Two cord drives sit side by side in an aluminium block in a robot hand, and their wheels and drums stick out of its front. Cover them, so that no slack cord or loose lead gets into the teeth.

Datum: the middle of their common axle, x along it, y into the block, z the way the cords leave. The block's front face is at y −3.1 and is 25 mm wide; its two pockets open from z −8.8 to 8.8 and from x ±0.7 to ±9.8, and are at least 9.8 mm deep. The wheels are centred at x ±7, 5 mm wide, with a radius of 7.9 mm. Toward the middle each carries a drum with flanges of 6.5 mm radius, up to x ±1. Cords, each of two 0.7 mm strands side by side, leave the drums' front at x ±2.85 toward +z, lean at least 3° toward the middle and must touch nothing.

The guard is fitted from the front, after the drives have run in. It sees grease but no load. We need 200 a year.

Both drives get one guard, symmetrical about the middle, so there is a single piece to place and bond.

Over each wheel lies a round hood with a 1 mm wall and an inner radius of 8.2 mm, 0.3 mm off the teeth. It is closed on the outer side. Toward the middle, on the cords' side, the teeth stand 1.4 mm above the drum's flange, and a hood that was open there would let a slack cord in. So each hood has a cheek on its +z half, 0.7 mm thick from x ±3.6 to ±4.3, with an inner radius of 6.75 mm, which runs on into the pocket as far as the shroud does. In the pocket it reaches only to z 8.5, 0.3 mm short of the pocket's end, and behind the axle its inner face runs straight on at z 6.75, so that it slides in past the drum's flange. It stands 0.2 mm off the wheel and 0.3 mm off the taut cord.

Round the drums the job is different: a slack cord must not climb over a flange. There the inner radius is 6.75 mm. The gap of 0.25 mm is about a third of the cord's thickness. This shroud covers only the side away from the cords' exit and reaches 6.1 mm into the pockets. Toward +z the middle is open, so the taut cords run out freely.

A flat foot runs on to z −10.2. It laps 1.4 mm over the end of the pockets and gives the adhesive a face on the block.

The piece is printed in PA12 powder. A simple mould that opens along y could release it too, given some draft, but 200 a year are too few to pay for one.

The part in CadQuery (millimetres):

```python
"""Thumb drum guard."""

import cadquery as cq

GAP = 0.3  # off the teeth, and off the ends of the spool and the pocket
KEEPER_GAP = 0.25
MODULE = 0.7
SPOOL_TEETH = 20
WHEEL_T = 5
THROAT = 0.2
DRUM_FLANGE_D = 13
SPOOL_TO = 6.2
WHEEL_Y = -3.9
BLOCK_W = 16
BLOCK_FRONT = -7
GUARD_T, GUARD_FOOT, GUARD_REACH = 1, 10.2, 3
CHEEK_T = 0.7  # it ends level with the drum's flange, beside the cord
WHEEL_ROOM = 8.8  # half the length of a wheel's pocket
TWIN_PITCH = 14


def side(x):
    """The y-z plane at x; it extrudes toward +x."""
    return cq.Workplane("YZ", origin=(x, 0, 0))


def span(plane, u0, u1, v0, v1):
    """A rectangle from corner to corner."""
    return plane.center((u0 + u1) / 2, (v0 + v1) / 2).rect(u1 - u0, v1 - v0)


GUARD_FACE, GUARD_BORE, GUARD_R = BLOCK_FRONT - WHEEL_Y, DRUM_FLANGE_D / 2 + KEEPER_GAP, MODULE * (SPOOL_TEETH + 2) / 2 + THROAT + GAP
GUARD_X = WHEEL_T / 2 + 0.2


def guard_part(to):
    """A hood over the wheel, and round the drum a shroud that is too close for the cord to climb out; the cord leaves toward +z."""
    far, start = 2 * BLOCK_W, -GUARD_X - 0.2 - GUARD_T
    return (
        side(start).circle(GUARD_R + GUARD_T).extrude(to - start)
        .union(span(side(start), GUARD_FACE - GUARD_T, GUARD_FACE, -GUARD_FOOT, 0).extrude(to - start))
        .cut(span(side(start), GUARD_FACE, far, -far, far).extrude(far))
        .union(span(side(GUARD_X), GUARD_FACE, GUARD_REACH, -GUARD_BORE - GUARD_T, 0).extrude(SPOOL_TO - GAP - GUARD_X))
        .union(span(side(GUARD_X), GUARD_FACE, GUARD_REACH, 0, WHEEL_ROOM - GAP).extrude(CHEEK_T))  # the cheek's run into the pocket
        .cut(side(start + GUARD_T).circle(GUARD_R).extrude(GUARD_X - start - GUARD_T))
        .cut(side(0).circle(GUARD_BORE).extrude(far))
        .cut(span(side(0), 0, far, -GUARD_BORE, GUARD_BORE).extrude(far))
        # the cords' way out; a cheek stays between wheel and cord
        .cut(span(side(GUARD_X + CHEEK_T), -far, far, 0, far).extrude(far))
    )


guard = guard_part(TWIN_PITCH / 2).translate((-TWIN_PITCH / 2, 0, 0))

result = guard.union(guard.mirror("YZ"))
```
